- The whole arm of a mobile robot turns on this plate, by 90 degrees either way. Datum: the turning axis and the plate's underside.
- Below: the turret bearing's inner ring, 74 mm across, with a 29.96 mm spigot 3 mm high and eight M6 threads on a 62 mm circle. The fixed housing round it comes within 0.5 mm of the datum.
- A rubber seal's lip rubs on the underside between 154 and 158 mm diameter.
- Above: the arm's column covers x = 0.5 to 76, y = ±76. Its feet take M6 screws at x = 7.5 and 24.5, y = ±87, and 4 mm dowels at x = 16, y = ±87.
- A cable hood has M3 screws at x = −9, y = ±19. Cables rise through the axis in a 14 mm tube, which ends level with the datum.
- Loads: 235 N m of tilt, 229 N m of turning torque at peak.
- Walls 240 mm apart stand either side of the axis. Nearer to it are the antenna, at 110.6 mm, and the head of a deck screw, at 108.2 mm, which rises 1.5 mm above the datum. Rain and mud; 100 a year.

The tilt goes from screws 87 mm out to a bearing only 74 mm across, so the plate must be stiff in bending. I mill it from 8 mm 7075, as a 196 mm disc with a square edge out to x = 76 under the column. Its farthest corner swings at 106.7 mm, inside the walls and the antenna, and clears the deck screw's head by 1.5 mm.

The underside is pocketed first. Four curved pockets, 5.5 mm deep, leave a 2.5 mm skin. They stop at 70 mm radius and start again at 81, so the seal's lip runs on an unbroken ring. They also leave full thickness under the column's screws, where the M6 threads need it.

Two dowels 174 mm apart take the turning torque: 229 / 0.174 = 1.3 kN each. The bearing's screws are countersunk from above, so the column and the hood sit flat. A 16 mm hole passes the cables on from their tube.

The model, in CadQuery:

```python
"""Turret plate."""

import math
import cadquery as cq

EDGE = 0.5  # lead-in chamfer
PIN_TIGHT = 0.02
CLEAR = {2.5: 2.9, 3: 3.4, 4: 4.5, 5: 5.5, 6: 6.6, 8: 9}  # clearance holes
SUNK_HEAD = 2.24  # ISO 10642, times the thread
TURRET_R = 98
TURRET_T = 8
TURRET_BEARING = 32
COLUMN_R = 76
EAR_Y = 87
EAR_X = 31
COLUMN_SCREWS, COLUMN_DOWELS = [(sy * EAR_Y, x) for sy in (1, -1) for x in (7, EAR_X - 7)], [(sy * EAR_Y, EAR_X / 2) for sy in (1, -1)]
LINK_GAP = 1
LINK_W = 72.5
LINK_COVER = 3
OUTPUT_SCREW_R = {25: 23, 32: 31}
OUTPUT_PILOT = 30


def polar(radius, degrees, centre=(0, 0)):
    return centre[0] + radius * math.cos(math.radians(degrees)), centre[1] + radius * math.sin(math.radians(degrees))


def ring(radius, count, start=0):
    """Places on a pitch circle."""
    return [polar(radius, start + 360 * k / count) for k in range(count)]


def sector(r0, r1, start, end, corner, height):
    """A piece of a ring between two angles, with round corners."""
    middle = (start + end) / 2
    return (
        cq.Workplane("XY")
        .moveTo(*polar(r1, start))
        .threePointArc(polar(r1, middle), polar(r1, end))
        .lineTo(*polar(r0, end))
        .threePointArc(polar(r0, middle), polar(r0, start))
        .close()
        .extrude(height)
        .edges("|Z")
        .fillet(corner)
    )


def seat_bore(diameter, depth):
    """A seat or pilot bore, with its lead-in."""
    r = diameter / 2
    return (
        cq.Workplane("XZ")
        .polyline([(0, 0), (r + EDGE, 0), (r, EDGE), (r, depth), (0, depth)])
        .close()
        .revolve(360, (0, 0), (0, 1))
    )


HOOD_SCREWS = [(-9, way * 19) for way in (1, -1)]

screws = ring(OUTPUT_SCREW_R[TURRET_BEARING], 8, 22.5)

column_seat = (
    cq.Workplane("XY")
    .box(LINK_GAP / 2 + LINK_W + LINK_COVER, 2 * COLUMN_R, TURRET_T, centered=(False, True, False))
    .edges("|Z")
    .fillet(2)
)
part = cq.Workplane("XY").circle(TURRET_R).extrude(TURRET_T).union(column_seat)

for r0, r1, start, end in ((41, 70, -55, 55), (41, 70, 125, 235), (81, 95, -58, 58), (81, 95, 108, 252)):
    part = part.cut(sector(r0, r1, start, end, 5.2, TURRET_T - 2.5))

part = part.cut(seat_bore(OUTPUT_PILOT, 3.5))

result = (
    part.faces(">Z")
    .workplane(origin=(0, 0, TURRET_T))
    .pushPoints([(0, 0)])
    .hole(16)
    .pushPoints(screws)
    .cskHole(CLEAR[6], SUNK_HEAD * 6, 90)
    .pushPoints([(x + LINK_GAP / 2, y) for y, x in COLUMN_SCREWS])
    .hole(6)
    .pushPoints([(x + LINK_GAP / 2, y) for y, x in COLUMN_DOWELS])
    .hole(4 - PIN_TIGHT)
    .pushPoints(HOOD_SCREWS)
    .hole(3)
)
```
